- Closes the underside of a mower's sealed blade-motor housing and carries the motor.
- Datum: the motor's face on its shaft axis, z up into the motor.
- Motor: 460 g, 8 mm shaft, pilot 21.9 × 1 mm pointing down, four M4 threads on a 38 mm circle.
- Motor cup above: 84 mm flange on z 0, sealed by a 60 × 2 O-ring; 4.2 mm screws at 37 mm radius, at 45° and every 90°.
- Guard clamped beneath by the same screws: 2.5 mm thick, with a 49 mm hole to be centred.
- Shaft seal to house: 8 × 22 × 7 mm.
- Disc hub: 37 mm across, turning with its top at z −11.
- Loads: 0.3 N m; 14 N rotating at z −36 if a blade is lost.
- Wet clippings; 30,000 a year.

The motor's pilot and the seal are both about 22 mm, so a single bore takes both and puts the seal true to the shaft. The bore is 0.08 mm under size to grip the seal, and its floor lies at z −8.2.

The loads are small: 0.3 N m is 4 N on each motor screw. A 3.5 mm plate in PA6-GF30 is enough, and it leaves 2 mm under the O-ring's 1.5 mm groove. That groove squeezes the ring by a quarter. The cup screws pass outside it, while the motor screws lie inside and need sealing heads.

Below, the seal's boss ends 0.8 mm above the hub, a gap that stops clumps and thick stalks. A single leaf of grass, some 0.2 mm thick, can still slip in flat, and then only the seal keeps it from the motor. A thin ring 48.4 mm across stands 2 mm down into the guard's hole and centres it. Every feature draws along the shaft, so the mould is a plain two-part one.

The part in build123d (millimetres):

```python
"""Motor plate. Carries the blade motor and its seal; z = 0 is the motor's face"""

import math
from build123d import *

DRAFT = 1.0
RIB_DRAFT = 0.5
LEAD_IN = 0.5
SEAL_PRESS = 0.08  # a shaft seal's seat is so much under size; its rubber case comes 0.2 over
CLEAR = 4.8
GUARD_T = 2.5
HAT_Z, CUP_SCREW_R, MOTOR_PCD = 70, 37, 38
MOTOR_Z = 76
CUP_FLANGE_R = 42


def tan(degrees):
    return math.tan(math.radians(degrees))


def polar(r, degrees):
    return r * math.cos(math.radians(degrees)), r * math.sin(math.radians(degrees))


def peg(d, z0, z1, at=(0, 0), draft=RIB_DRAFT):
    """A boss or a core pin: d across at z0, narrowing to z1."""
    base, h = Plane((at[0], at[1], z0), x_dir=(1, 0, 0), z_dir=(0, 0, z1 - z0)), abs(z1 - z0)
    return Solid.make_cone(d / 2, d / 2 - h * tan(draft), h, base) if draft else Solid.make_cylinder(d / 2, h, base)


def bore(d, z0, z1, at=(0, 0)):
    return peg(d, z0, z1, at, 0)


def lead_in(d, z, way, at=(0, 0)):
    """The chamfer at the mouth of a bore that runs up (1) or down (-1) from z."""
    return peg(d + 2 * LEAD_IN, z, z + way * 2 * LEAD_IN, at, 45)


def ring(outer, inner, z0, z1, at=(0, 0), draft=RIB_DRAFT):
    """A round wall that thins from z0 to z1."""
    return peg(outer, z0, z1, at, draft) - peg(inner, z0, z1, at, -draft)


def cup_screws():
    return [polar(CUP_SCREW_R, 45 + 90 * k) for k in range(4)]


under = HAT_Z + GUARD_T - MOTOR_Z
with BuildPart() as plate:
    add([peg(2 * CUP_FLANGE_R, 0, under), peg(27.4, -1, -10.2), ring(48.4, 46.6, -1, under - 2)])
    add([bore(22 - SEAL_PRESS, 1, -8.2), lead_in(22, 0, -1), bore(10, 0, -11), ring(65.2, 60, 0, -1.5, draft=DRAFT)], mode=Mode.SUBTRACT)
    with PolarLocations(MOTOR_PCD / 2, 4):
        add(bore(4.4, 1, under - 1), mode=Mode.SUBTRACT)
    with Locations(*cup_screws()):
        add(bore(CLEAR, 1, under - 1), mode=Mode.SUBTRACT)

result = plate.part
```
